Two live terminals on each heater strip of an oven need a carrier that insulates them from an earthed steel plate. There are 14 strips an oven, 28,000 a year.

Datum: the plate's outer face, at its M3 stud.
- The plate is 1.2 thick. It has holes of 12.6 at y = ±15; mica lies right under it.
- A terminal is an M3 bolt in the middle of each hole. Its head, 5.5 across flats and 2 thick, faces up at z = 0.3 and must not turn when its nuts are tightened. The shank ends at z = 12.3 and takes two nuts and a lug, 5.6 in all.
- The stud ends at z = 8.8. It holds the carrier with a washer of 8, a spring washer and a nut, 3.4 in all, at 0.4 N m.
- Keep within 10 of the stud in x, and 30 in y.

The plate reaches about 300 °C in steady use, and up to 400 °C if the heater's relay sticks; the voltage reaches 126 V.

At up to 400 °C and 126 V I choose steatite, dry-pressed and used as fired. All features therefore lie along the pressing direction, and fits allow for shrinkage.

The body is 16 × 47 and 4 high, which leaves thread for all the nuts. A fired block is never quite flat, so only a seat of 16 × 15 under the stud's nut touches the plate; the rest stands 0.3 clear and can't be bent. The nut presses with about 0.4 / (0.2 × 0.003) = 670 N, or 16 MPa under its washer.

Two spigots of 12, with 0.6 play in the plate's holes, stop the block from turning and surround the live bolts. They reach 1.0 down, short of the mica. Hexagon pockets, 5.7 across, hold the heads. On top, two walls 4 high and 2 thick part the live lugs from the earthed stud.

CAD program (CadQuery, mm):

```python
"""Heater block. Steatite. Only its seat, right under its own nut, lies on the clamp plate at z = 0, so that a block warped in firing isn't bent.

Two spigots key it in the plate; the poles' heads lie in their hexagon pockets, which take the nuts' torque."""

import math

import cadquery as cq

CLEAR_3 = 3.4
EDGE = 0.5
RIB_R = 0.5
MICA = 0.5
RIBBON_T = 0.1
CLAMP_T = 1.2
HEATER_T = 3 * MICA + 2 * RIBBON_T
PLATE_TOP = HEATER_T + CLAMP_T
BLOCK_L = 47
BLOCK_W = 16
BLOCK_H = 4
BLOCK_SEAT = 15
BLOCK_RELIEF = 0.3
SPIGOT_D = 12
SPIGOT_H = 1
BARRIER_SPAN, BARRIER_L, BARRIER_T, BARRIER_H = 17, 13, 2, 4
POLE_SPAN = 30
POLE_FLATS = 5.5
POLE_HEAD_T = 2
POLE_Z = HEATER_T - MICA + POLE_HEAD_T

poles = [(0, -POLE_SPAN / 2), (0, POLE_SPAN / 2)]

block = (
    cq.Workplane("XY")
    .workplane(offset=BLOCK_RELIEF)
    .rect(BLOCK_W, BLOCK_L)
    .extrude(BLOCK_H - BLOCK_RELIEF)
    .edges("|Z")
    .fillet(3)
    .faces(">Z")
    .edges()
    .chamfer(EDGE)
)
seat = cq.Workplane("XY").rect(BLOCK_W, BLOCK_SEAT).extrude(BLOCK_RELIEF)
spigots = (
    cq.Workplane("XY")
    .workplane(offset=-SPIGOT_H)
    .pushPoints(poles)
    .circle(SPIGOT_D / 2)
    .extrude(SPIGOT_H + BLOCK_RELIEF)
)
barriers = (  # barriers between the lugs and the earthed stud
    cq.Workplane("XY")
    .workplane(offset=BLOCK_H)
    .pushPoints([(0, -BARRIER_SPAN / 2), (0, BARRIER_SPAN / 2)])
    .slot2D(BARRIER_L, BARRIER_T)
    .extrude(BARRIER_H)
)
block = (
    block.union(seat)
    .union(spigots)
    .union(barriers)
    .edges(
        cq.selectors.BoxSelector(
            (-BARRIER_L / 2, -BARRIER_SPAN / 2 - BARRIER_T, BLOCK_H - 0.01),
            (BARRIER_L / 2, BARRIER_SPAN / 2 + BARRIER_T, BLOCK_H + 0.01),
        )
    )
    .fillet(RIB_R)
)

pockets = (
    cq.Workplane("XY")
    .workplane(offset=POLE_Z - PLATE_TOP)
    .pushPoints(poles)
    .polygon(6, (POLE_FLATS + 0.2) / math.cos(math.pi / 6))
    .extrude(-POLE_HEAD_T)
)
holes = (
    cq.Workplane("XY")
    .workplane(offset=-2 * SPIGOT_H)
    .pushPoints(poles + [(0, 0)])
    .circle(CLEAR_3 / 2)
    .extrude(2 * SPIGOT_H + BLOCK_H + BARRIER_H)
)

result = block.cut(pockets).cut(holes)
```
